After a stator is wound, each of its twelve slots has to be shut toward the rotor, and the two coils in it kept apart, since they can belong to different phases of a 340 V supply. The stack is 34 mm long and its slot liners 39 mm. The slot's mouth is 2.5 mm wide; behind it the lined lips slope toward the rotor at 15° to each side, and the room between them and the coils is 1.1 mm deep and 5.3 mm wide in front. Between the coils a lane 2.2 mm wide runs from about 25.4 mm to 35.3 mm from the motor's axis. The piece slides in lengthwise and sees up to 130 °C. That makes 36,000 pieces a year.

Because the section is the same all along and the piece slides in endways, it is an extruded profile cut to length: 36,000 × 46 mm is about 1.7 km a year. PPSU insulates and keeps its stiffness at 130 °C.

The profile is a tee, so one piece does both jobs. Its head is 1 mm thick and bent to the lips' 15°. At 5.2 mm wide in front, it reaches about 1.4 mm behind each side of the 2.5 mm mouth and cannot fall toward the rotor.

The blade is also 1 mm thick, which leaves 0.6 mm to the coil on each side, so it slides in without scraping the enamel. It runs almost to the slot's bottom. Corners are rounded to 0.3 mm.

At 46 mm the piece stands 6 mm out of the stack at each end, so it also parts the coils where they begin to turn round the teeth.

CAD program (build123d, mm):

```python
"""Slot wedge. A tee: its head shuts the slot behind the liner's lips, and its blade stands in the lane between the two coils."""

import math
from build123d import *

SLOTS = 12
SLOT_PITCH = 360 / SLOTS
TOOTH_W = 6.6
TOOTH_NECK = 23.4
TOOTH_ROOT = 34.4
PAPER_T = 0.25
PAPER_PLAY = 0.05
LINING = PAPER_T + PAPER_PLAY
WEDGE_T, WEDGE_L, WEDGE_R = 1, 46, 0.3
COIL_IN = TOOTH_NECK + LINING + WEDGE_T + 2 * PAPER_PLAY


def polar(radius, angle):
    return radius * math.cos(math.radians(angle)), radius * math.sin(math.radians(angle))


def slot_corners(inset=0):
    """Corners of the slot on +x, or of a line so far inside it: mouth, neck, root, bottom, root, neck."""
    half = SLOT_PITCH / 2
    neck, root = (Vector(u, -TOOTH_W / 2 - inset).rotate(Axis.Z, half) for u in (TOOTH_NECK + inset, TOOTH_ROOT - inset))
    mouth, bottom = (u / math.cos(math.radians(half)) for u in (TOOTH_NECK + inset, TOOTH_ROOT - inset))
    return [(mouth, 0), (neck.X, -neck.Y), (root.X, -root.Y), (bottom, 0), (root.X, root.Y), (neck.X, neck.Y)]


mouth, low, _, bottom, _, high = map(Vector, slot_corners(LINING + PAPER_PLAY))
with BuildPart() as wedge:
    with BuildSketch() as tee:
        Polygon(mouth, low, low + polar(WEDGE_T, -SLOT_PITCH / 2), mouth + (WEDGE_T, 0), high + polar(WEDGE_T, SLOT_PITCH / 2), high, align=None)
        with Locations((COIL_IN, 0)):
            Rectangle(bottom.X - WEDGE_R / 2 - COIL_IN, WEDGE_T, align=(Align.MIN, Align.CENTER))
        fillet(tee.vertices(), WEDGE_R)
    extrude(amount=WEDGE_L)

result = wedge.part
```
